Please design the upright web that carries load inside a lifting frame. One design serves in four places: two webs lie under the load pads, and two carry the ends of those. That makes forty a year.

The datum is the middle of the lower edge. The web spans 1,360 mm between its supports, and stands between a sole and a deck 390 mm apart, which help to carry the load over the two webs under the pads. With the load at its off-centre limit, 210 kN press down at 400 mm to one side and 98 kN at 400 mm to the other. The crossing webs see about the same bending.

A flat bundle of cables, 300 mm wide, passes through the middle, 130 mm above the lower edge. On one web a clamp holds two of them, with M6 screws at ±55 mm and 102 mm up.

The nearer support takes 187 kN, so the moment under the heavier load is 187 × 0.28 = 52 kN m. A 20 mm web, 390 mm high, takes that with 103 MPa on its own, well within S355, and the deck and sole lower it further. Shear at the support is 187,000 / (20 × 390) = 24 MPa.

The cable window is 340 × 160 mm and lies at mid-length, where only 23 kN of shear remain between the two loads. It runs from 120 to 280 mm up, so the bundle clears its lower edge. R40 corners avoid sharp notches and spare the cables.

The web is laser-cut, and the two clamp holes are drilled and tapped M6. Every copy gets them, so that the shop has one part to cut and no way to mix them up.

CAD program (CadQuery, mm):

```python
"""Frame beam."""

import cadquery as cq

PLATE_T = 20
CLAMP_SCREWS = ((-55, -28), (55, -28))
UPPER_Z = 930
DECK_Z = 1360
UP_WEB_Z = UPPER_Z + PLATE_T
UP_WEB_H = DECK_Z - PLATE_T - UP_WEB_Z
GRID = 680
WAY = (340, 160)
WAY_Z = 1150
TRAY_Z = WAY_Z - WAY[1] / 2 + 10  # the cables lie in the webs' windows


def shifted(spots, x=0, y=0):
    return [(u + x, v + y) for u, v in spots]


def frame_web(length):
    window = (
        cq.Workplane("XY")
        .center(0, WAY_Z - UP_WEB_Z)
        .rect(*WAY)
        .extrude(PLATE_T)
        .edges("|Z")
        .fillet(40)
    )
    return (
        cq.Workplane("XY")
        .box(length, UP_WEB_H, PLATE_T, centered=(True, False, False))
        .cut(window)
    )


beam = (
    frame_web(2 * GRID)
    .pushPoints(shifted(CLAMP_SCREWS, y=TRAY_Z - UP_WEB_Z))
    .circle(6 / 2)
    .cutBlind(PLATE_T)
)

result = beam
```
